Each of a vibrating screen's three deck frames has a cross member at both ends. One design should serve all six places, 240 a year.

It spans 1466 mm between end plates, which close it. Deck datum: x downhill from the feed edge, z up from the tension bolts, in mm. At the feed end its top is at z -70, and a chute plate's nose lies on its uphill face, x 209.5, down to z -110. The top deck's chute is 7.94 mm thick and welded to the beam and the end plates; from the top of its nose a floor runs 335 mm uphill at z -8. At the discharge its top is at z -59.9 and carries a lip plate that overhangs to x 5040, on gussets 110 high against the downhill face, x 4841. Four lengthwise bars land on it. M16 nuts with 34.5 mm flanges sit on the end plates at x 4750 and 4870.

The worst load is at the top deck's feed end: at most 310 kg of stone and steel at 5.2 g, or 15.8 kN spread along it, at 16 Hz. The welded frame is stress-relieved in a furnace.

The overhanging lip twists this beam as well as bending it, and the plates and gussets want flat faces. A closed rectangular section answers both, so I saw S355 hollow section, 120 x 60 x 6 mm, to 1466 mm.

It stands on its narrow side. The 120 mm height takes the 110 mm gussets in full. The 60 mm width fits the 85 mm between the nut flanges at the discharge, with at least 11 mm left on each side for the weld.

Bending is 15.8 kN x 1.466 m / 8 = 2.9 kN m. Over a section modulus of 54,700 mm³ that is at most 53 MPa, modest for S355.

At 16 Hz, though, the welds decide, whatever the grade. Gravity is 1 g of the 5.2 g, so the load swings by up to 5.2 + 3.2 = 8.4 g, which would be 86 MPa on the beam alone. Where bars are welded on, steel stands about 32 MPa without end (EN 1993-1-9, category 80). The chute makes up for it: its nose and floor bend with the beam, and together they have a second moment of 20.6 million mm⁴ about z -59. The beam's bottom face, 131 mm below that, then peaks at 18 MPa and swings by 30 MPa, and the bars' welds lie higher and see less. The top deck's discharge beam carries about half the mass and has the welded lip plate to help it, which comes to much the same.

The end plates seal the beam, and trapped air would build pressure in the furnace. A 5 mm hole lets it out. It is 20 mm from one end, at mid-height on the uphill face. At the feed end that is z -130, 20 mm below the chute's nose, so it stays open there too.

The model, in build123d:

```python
"""End beam, about its own middle: x downhill, y along the beam, z up.

In the deck's datum that middle is at x 239.5, z -130 at the feed end, and at x 4811, z -119.9 at the discharge.
"""

from build123d import *

INNER = 1500  # between the side plates
BREATHER_D, BREATHER_AT = 5, 20  # lets the air out of a closed tube in the furnace; from its end
END_T = 17  # end plates of all cross members, faced and drilled once their frame is welded
SPAN = INNER - 2 * END_T
BOX_W, BOX_H, BOX_WALL, BOX_R = 60, 120, 6, 12  # hollow section of the end beams
DOWN = (Align.CENTER, Align.CENTER, Align.MAX)


def beam_breather():
    return Pos(-BOX_W / 2, SPAN / 2 - BREATHER_AT) * Rot(0, -90, 0)


def drill(places, d, depth):
    with Locations(*places):
        Cylinder(d / 2, depth, align=DOWN, mode=Mode.SUBTRACT)


def hollow_section(width, height):
    with BuildSketch() as section:
        RectangleRounded(width, height, BOX_R)
        RectangleRounded(width - 2 * BOX_WALL, height - 2 * BOX_WALL, BOX_R - BOX_WALL, mode=Mode.SUBTRACT)
    return section.sketch


with BuildPart() as part:
    extrude(Plane.XZ * hollow_section(BOX_W, BOX_H), amount=SPAN / 2, both=True)
    drill([beam_breather()], BREATHER_D, BOX_WALL)

result = part.part
```
